- Closes the edge of a belt guard between its flat front sheet and the engine, to keep fingers and grass out.
- Datum: alternator axis on the back of the front sheet. U runs along the guard's straight top toward the crankshaft, V square to it, depth toward the engine.
- Front sheet: edge at 74 mm radius round the alternator; straight top at V 74 as far as U 250, then sloping down.
- Belt: middle at depth 24.5 mm. Alternator pulley 86.6 mm across; tensioning swings it up to 19 mm off the datum, down and away from the crankshaft. Crankshaft pulley 118.6 mm across, at U 206, V 5.
- Support: flat bracket under the top with M5 nuts at U 78, 158 and 232, depth 26.5.
- A tensioning bolt's head, about 16 mm across with its washer, comes forward to depth 27.6. It moves from 77 degrees at radius 96 to 119 degrees at radius 78.
- Mud, hosing, knocks.
- 300 a year.

The belt's far edge lies 31 mm behind the front sheet, so the rim is 31.5 mm deep and covers it. I laser-cut a single strip of 1.5 mm DC01, so no joint is needed along the edge.

The strip is rolled through 198 degrees round the alternator, runs straight along the top, and is folded down at the crankshaft end with a 6 mm inside radius. Its inside stands 29 mm off the pulley as drawn, and 10 mm at full belt tension, when the alternator has swung out by 19 mm. Between the end of the roll and the fold the underside stays open, so grass and water fall out. But this opening, some 270 mm long, also lets a hand reach the belt's lower run, which runs into the crankshaft pulley: as drawn, the guard does not keep fingers out. Before it is made, the front sheet must come down past the belt and the crankshaft pulley, slotted for the two side plates that carry the arm, and the strip must follow its edge to the fold, 10 to 12 mm below the belt at full tension, with drain slots no wider than 6 mm. It can go no lower, because the arm's lift actuator comes up to 17 mm below the crankshaft pulley when the arm is raised. The strip must also be deeper: the engine's front plate lies 56.5 mm behind the front sheet, and fingers reach the belt through the 25 mm left behind the strip. Along the underside it must be 51 mm deep, which leaves 5.5 mm, notched round the alternator's pivot bolt. Round the alternator it must be 40 mm deep, which leaves 6 mm to the fan, cut away only where the tensioning bolt and its slotted bar pass. The model below doesn't have these changes yet: its strip is still 31.5 mm deep, and open along the underside.

At full belt tension the bolt's head reaches in to radius 71, where it would strike the rim. A notch 6 mm deep from 93 to 138 degrees lets it pass, with about 2 mm in front of the head.

Three 5.5 mm holes in the straight top meet the bracket's nuts. The strip is welded to the front sheet and painted with it.

The part in build123d (millimetres):

```python
"""Belt guard rim. The origin lies on the crankshaft's axis, at the back of the front sheet: x = U - 206.4, y = V - 4.7, z = -depth."""

import math
from build123d import *

CLEAR = {3: 3.4, 4: 4.5, 5: 5.5, 6: 6.6, 8: 9, 10: 11}  # clearance holes
EDGE_BREAK = 0.3  # pieces too large for the tumbler have their cut edges brushed before coating
ALT_AT = (-189, 83)
GUARD_T, GUARD_Y, GUARD_DEEP, GUARD_R, GUARD_SLOPE, GUARD_END = 1.5, -48, 33, 74, 25, 69
GUARD_BEND = 6
GUARD_DROP = 19
GUARD_NOTCH = (6, 93, 138)  # its depth and angles; the tensioning bolt's head travels here
GUARD_SCREWS = (-128, -48, 26)
GUARD_SCREW_Y = -20
UP = (Align.CENTER, Align.CENTER, Align.MIN)


def polar(radius, angle, about=(0, 0)):
    return about[0] + radius * math.cos(math.radians(angle)), about[1] + radius * math.sin(math.radians(angle))


def rod(diameter, start, end, mode=Mode.ADD):
    """A cylinder from one point to another, in the part being built."""
    way = Vector(end) - Vector(start)
    with Locations(Plane(origin=start, z_dir=way)):
        Cylinder(diameter / 2, way.length, align=UP, mode=mode)


def break_edges(sheet, thickness):
    """Breaks both edges of every cut but the round holes, in the sheet being built."""
    corners = sheet.edges().filter_by(GeomType.LINE).filter_by(lambda edge: abs(edge.length - thickness) < 0.01)
    cuts = [face for face in sheet.faces() if any(edge in corners for edge in face.edges())]
    chamfer([edge for face in cuts for edge in face.edges() if edge not in corners and not edge.is_closed], EDGE_BREAK)


def level(x, z):
    return polar(math.hypot(x, z), math.degrees(math.atan2(z, x)) + GUARD_SLOPE)


GUARD_AT = level(*ALT_AT)
GUARD_TOP = GUARD_AT[1] + GUARD_R
GUARD_TIP = ((GUARD_END - GUARD_TOP * math.sin(math.radians(GUARD_SLOPE))) / math.cos(math.radians(GUARD_SLOPE)), GUARD_TOP)
GUARD_WRAP = 198
brushed = True

with BuildPart() as rim:
    with BuildSketch():
        with BuildLine():
            FilletPolyline(level(GUARD_END, GUARD_DROP), GUARD_TIP, (GUARD_AT[0], GUARD_TOP), radius=GUARD_BEND + GUARD_T)
            CenterArc(GUARD_AT, GUARD_R, 90, GUARD_WRAP)
            offset(amount=GUARD_T, side=Side.LEFT)
        make_face()
    extrude(amount=GUARD_T - GUARD_DEEP)
    with BuildSketch(Plane.XY.offset(GUARD_T - GUARD_DEEP)):
        Polygon(GUARD_AT, *[polar(2 * GUARD_R, angle, GUARD_AT) for angle in GUARD_NOTCH[1:]], align=None)
    extrude(amount=GUARD_NOTCH[0], mode=Mode.SUBTRACT)
    for u in GUARD_SCREWS:
        z = GUARD_Y + GUARD_T - GUARD_SCREW_Y
        rod(CLEAR[5], (u, GUARD_TOP + 1, z), (u, GUARD_TOP - 3, z), Mode.SUBTRACT)
    if brushed:
        break_edges(rim, GUARD_T)

result = rim.part
```
